This plate joins four guide blocks, a ball nut's housing and a removable sample tray. Datum: plate middle, y along the travel, x toward the beam.

- Below: four risers 19 high at (±150, ±200), each on a guide block with M4 threads on 26 × 26, only 5 deep. The screws are 30 long.
- Below: nut housing, M5 at (±23, ±10); switch cam, M4 at (80, ±14).
- Above: tray cross rails 20 wide on y = ±97.5 and ±245. Two pins with 6 mm shanks at (−179, ±199) place the tray; M6 thumb screws at (−179, ±175) hold it.
- At the far end of travel a motor on its mount, 60 wide on x = 0, rises 6.7 above the plate's underside from y = 128 outward. A bearing cover stands at y = 50.7, and its screw heads at y = 47.7; the ball nut, under the plate, ends at y = 28. Leave 25 for a finger.
- Load: 245 N down; 1070 N along y at the nut, stopped 123 to one side.
- 10 a year.

A full rectangle would strike the motor, so the plate is an H: two arms 54 × 510 mm over the guides, joined by a web 50 mm wide. The arms leave 232 mm open for the motor. At the brief's end of travel the web's edge comes within 22.7 mm of the bearing cover's screw heads, and the ball nut's end within 19.7 mm, which misses a finger's 25 mm by up to 5.3 mm. A narrower web wouldn't move the nut, so the designer of the far stop is asked to set its buffer, and the solid face behind that, 6 mm further in. The web then keeps 28.7 mm and the nut 25.7 mm. The carriage meets the buffer 504 mm from mid travel; the last bay needs 487.5 mm, and the limit switch is fully pressed at 503.4 mm. The arms reach y = ±255, under the outer tray rails.

It is laser-cut from 9.53 mm 6061-T6. The holes for blocks and nut housing are then made in one set-up. They are clearance holes and don't align the drive with the guides: the ball nut has 0.3 mm of play all round in its housing, and finds the screw's axis before its flange is tightened.

The stall force bends the web with at most 1070 × 123 = 132 000 N mm. Across two of its screw holes, where the section modulus is 3540 mm³, that is 37 MPa. Its inner corners have 12 mm radii.

The block screws sink 3 mm. That puts 4.5 mm of thread into the 5 mm deep holes.

Two ears at the rear carry the pins and thumb screws, which lie outside the arms. The pin holes are 5.97 mm, a press fit.

The model, in CadQuery:

```python
"""Carriage plate. An H, whose open ends pass the motor."""

import cadquery as cq

SIDES = (-1, 1)
CLEAR = {3: 3.4, 4: 4.5, 5: 5.5, 6: 6.6, 8: 9}
COUNTERBORE = {4: 8, 6: 11}
PLATE = 9.53
GRID = 30
TRAY_GRID = 20
BED_X = 200
BED_W = 330
BED_HALF = (BED_W - GRID) / 2
BLOCK_W = 34
BLOCK_HOLES = 26
BLOCK_Y = 200
RUNG_YS = (97.5, 245, 440)  # the tray's cross rails, each side of its middle; the inner two lie on the carriage
CARRIAGE_W, CARRIAGE_L = 2 * BED_HALF + BLOCK_W + 6, 2 * RUNG_YS[1] + TRAY_GRID
CARRIAGE_WEB, CARRIAGE_ARM, CARRIAGE_R, CARRIAGE_SINK = 50, 54, 12, 3  # with the far stop 6 further in, the web stops 28.7 short of the bearing cover's screw heads
EAR_OUT, EAR_L = 21, 48  # two ears at the rear carry the tray's pins and thumb screws
BLOCK_SCREWS = [(x * BED_HALF + u * BLOCK_HOLES / 2, y * BLOCK_Y + v * BLOCK_HOLES / 2) for x in SIDES for y in SIDES for u in SIDES for v in SIDES]
NUT_HOUSING_SCREWS = [(x * 23, y * 10) for x in SIDES for y in SIDES]
CAM_X = 80
CAM_SCREW = 14
TRAY_W = 460
TRAY_X = 195
LUG_REACH = 36
LUG_THUMB = -10
LUG_PIN = 14
LUG_X, LUG_Y = TRAY_X - TRAY_W / 2 + TRAY_GRID - BED_X, 185
PIN_SHANK = 6
PIN_TIGHT = 0.03


def lug_points(along):
    """Where a hole of the two tray lugs lies on the carriage."""
    return [(LUG_X + LUG_REACH, side * (LUG_Y + along)) for side in SIDES]


arms = (
    cq.Workplane("XY")
    .rarray(CARRIAGE_W - CARRIAGE_ARM, 1, 2, 1)
    .rect(CARRIAGE_ARM, CARRIAGE_L)
    .extrude(PLATE)
    .edges("|Z")
    .fillet(3)
)
ears = (
    cq.Workplane("XY")
    .pushPoints([(-CARRIAGE_W / 2, y) for _, y in lug_points((LUG_THUMB + LUG_PIN) / 2)])
    .rect(2 * EAR_OUT, EAR_L)
    .extrude(PLATE)
    .edges("|Z")
    .fillet(3)
)

plate = (
    cq.Workplane("XY")
    .rect(CARRIAGE_W, CARRIAGE_WEB)
    .extrude(PLATE)
    .union(arms)
    .edges("|Z")
    .edges(cq.selectors.BoxSelector((-BED_HALF, -CARRIAGE_WEB, -1), (BED_HALF, CARRIAGE_WEB, PLATE + 1)))
    .fillet(CARRIAGE_R)
    .union(ears)
)

plate = (
    plate.faces(">Z")
    .workplane(origin=(0, 0, PLATE))
    .pushPoints(BLOCK_SCREWS)
    .cboreHole(CLEAR[4], COUNTERBORE[4], CARRIAGE_SINK)
    .pushPoints(NUT_HOUSING_SCREWS)
    .hole(CLEAR[5])
    .pushPoints([(CAM_X, y * CAM_SCREW) for y in SIDES])
    .hole(4)  # tapped M4
    .pushPoints(lug_points(LUG_THUMB))
    .hole(6)  # tapped M6
    .pushPoints(lug_points(LUG_PIN))
    .hole(PIN_SHANK - PIN_TIGHT)  # a press fit for the pins
)

result = plate
```
